This part joins a fabric gripper to a robot wrist and stays on the arm when the gripper comes off. Positions are from the wrist axis.

- Arm side: ISO 9409-1-50-4-M6, with four M6 threads on a 50 mm circle at 45°, a 31.5 mm recess, and a hole for a 6 mm dowel at (0, 25). M6 x 10 cap screws, heads 10 mm across and 6 mm high.
- Gripper side: a flat 5 mm plate, 84 x 72 mm, lies against the whole face. Four M5 x 16 screws come up through it at (±8, ±8).
- Two 4 mm dowels, fixed in this part, stand 5 mm into the plate at (-22, 0) and (25, 0).
- Room between wrist face and plate: at most 15 mm.
- Worst load: 150 N along the axis, 185 mm to one side and 140 mm across.
- Dry indoor use; 100 a year.

The plate covers the whole lower face, so the M6 heads must sink below it. Counterbores 6.2 mm deep in a 10 mm disc do that and leave a 3.8 mm floor, with 6.2 mm of screw in the wrist.

The load acts 232 mm from the axis. If the farthest screw alone resisted tipping about the rim, it would pull 150 x (232 - 31.5) / 56.5 = 532 N. Over the floor's shear area of π x 10 x 3.8 = 119 mm², that is 4.5 MPa.

The part is round, so it is turned from 6061-T6 bar: 63 mm across, with a 31.48 mm spigot 3 mm high. All holes off the axis are then made from the underside in one set-up, which keeps both dowel patterns true to each other. The M5 threads run up through the spigot, so the screws engage 11 mm. Dowel holes are 0.02 mm under size for a press fit, with countersunk mouths.

The model, in CadQuery:

```python
"""Wrist flange."""

from math import cos, radians, sin
import cadquery as cq

M6_CLEAR = 6.6
M5 = 5
EDGE = 0.5
LEAD_IN = 0.3
FLANGE_D, FLANGE_THICKNESS, WRIST_CIRCLE, WRIST_DOWEL = 63, 10, 50, 6
SPIGOT_D, SPIGOT_HEIGHT = 31.48, 3
COUNTERBORE_D, COUNTERBORE_DEPTH, CENTRE_HOLE = 11, 6.2, 8
HUB_SCREW_SPACING, BRIDGE_DOWEL = 16, 4
BRIDGE_DOWELS = [(-22, 0), (25, 0)]  # unequally far from the axis, so that the tool goes on one way only
DOWEL_PRESS = 0.02


def half_section(*points):
    """A closed outline of (radius, z) points, to be revolved about Z."""
    return cq.Workplane("XZ").polyline(points).close()


def square_pattern(half_x, half_y):
    return [(i * half_x, j * half_y) for i, j in ((1, 1), (-1, 1), (-1, -1), (1, -1))]


HUB_SCREWS = square_pattern(HUB_SCREW_SPACING / 2, HUB_SCREW_SPACING / 2)
WRIST_SCREWS = square_pattern(WRIST_CIRCLE / 2 * cos(radians(45)), WRIST_CIRCLE / 2 * sin(radians(45)))

r, spigot, top = FLANGE_D / 2, SPIGOT_D / 2, FLANGE_THICKNESS + SPIGOT_HEIGHT
section = half_section((CENTRE_HOLE / 2, 0), (r - LEAD_IN, 0), (r, LEAD_IN), (r, FLANGE_THICKNESS - EDGE), (r - EDGE, FLANGE_THICKNESS),
                       (spigot, FLANGE_THICKNESS), (spigot, top - EDGE), (spigot - EDGE, top), (CENTRE_HOLE / 2, top))
flange = (
    section.revolve(360, (0, 0, 0), (0, 1, 0))
    .faces("<Z").workplane(origin=(0, 0, 0))  # seen from below: local y is -Y
    .pushPoints(WRIST_SCREWS)
    .cboreHole(M6_CLEAR, COUNTERBORE_D, COUNTERBORE_DEPTH)
    .pushPoints(HUB_SCREWS)
    .hole(M5)
    .pushPoints(BRIDGE_DOWELS)
    .cskHole(BRIDGE_DOWEL - DOWEL_PRESS, BRIDGE_DOWEL + 2 * LEAD_IN, 90)
    .pushPoints([(0, -WRIST_CIRCLE / 2)])
    .cskHole(WRIST_DOWEL - DOWEL_PRESS, WRIST_DOWEL + 2 * LEAD_IN, 90)
)

result = flange
```
